At each end of a greenhouse robot's frame a low cross member joins two corner posts and backs the bumper. From its middle, the posts are 40 mm square, stand on it, and have their outer faces 278 mm each way; the bumper bears along its outer side, a sensor bracket 50 mm wide sits on its inner side at 212.5 mm, and a 5 mm sensor cable must pass through it from front to back at 170 mm each way, without chafing. Driven against an obstacle, the machine pushes with up to 2,400 N, spread along the bumper. The space lies between 130 and 170 mm above a wet floor, and 60 are needed a year.

The height allowed and the posts' footprint both point to 40 mm square tube. I saw it to 556 mm, flush with the posts.

The push acts sideways between posts 516 mm apart on centres: 2,400 × 0.516 / 8 = 155 N·m. With 1.5 mm walls and rounded corners the section modulus is about 2,750 mm³, so the middle sees 56 MPa. S235 takes that easily, and it welds to posts and bumper.

Each cable needs a hole in both upright walls, four in all. They are 14 mm, for rubber grommets that keep the cable off the cut edge. They weaken the walls that carry the bending, but at 170 mm the moment has dropped to 88 N·m, and the stress there is about 45 MPa. The holes are at mid-height and drilled in a jig; powder coating follows welding.

The model, in FreeCAD:

```python
"""End cross."""

import FreeCAD as App
import Part
from FreeCAD import Vector

Y = Vector(0, 1, 0)
SIDES = (1, -1)
CORNERS = [(sx, sy) for sx in SIDES for sy in SIDES]
TUBE = 40
LIGHT_WALL = 1.5
FRAME_Y = 278
WIRE_HOLE, SONAR_HOLE_Y = 14, 170


def rounded_bar(length, w, h, radius):
    """A bar along X, centred on the origin, with its long edges rounded."""
    bar = Part.makeBox(length, w, h, Vector(-length / 2, -w / 2, -h / 2))
    long_edges = [e for e in bar.Edges if e.BoundBox.XLength > length / 2]
    return bar.makeFillet(radius, long_edges)


def holes(d, places, depth):
    """Holes from each place, to a depth each way."""
    return [Part.makeCylinder(d / 2, 2 * depth, at - axis * depth, axis) for at, axis in places]


END_CROSS_HOLES = [((Vector(sx * SONAR_HOLE_Y, sy * TUBE / 2, 0), Y * sy), WIRE_HOLE) for sx, sy in CORNERS]
length = 2 * FRAME_Y
w = TUBE
h = TUBE
wall = LIGHT_WALL
drilled = END_CROSS_HOLES

tube = rounded_bar(length, w, h, 2 * wall)
tube = tube.cut(rounded_bar(length + 2, w - 2 * wall, h - 2 * wall, wall))
for place, d in drilled:
    tube = tube.cut(holes(d, [place], 2 * wall))

result = tube
Part.show(result)
```
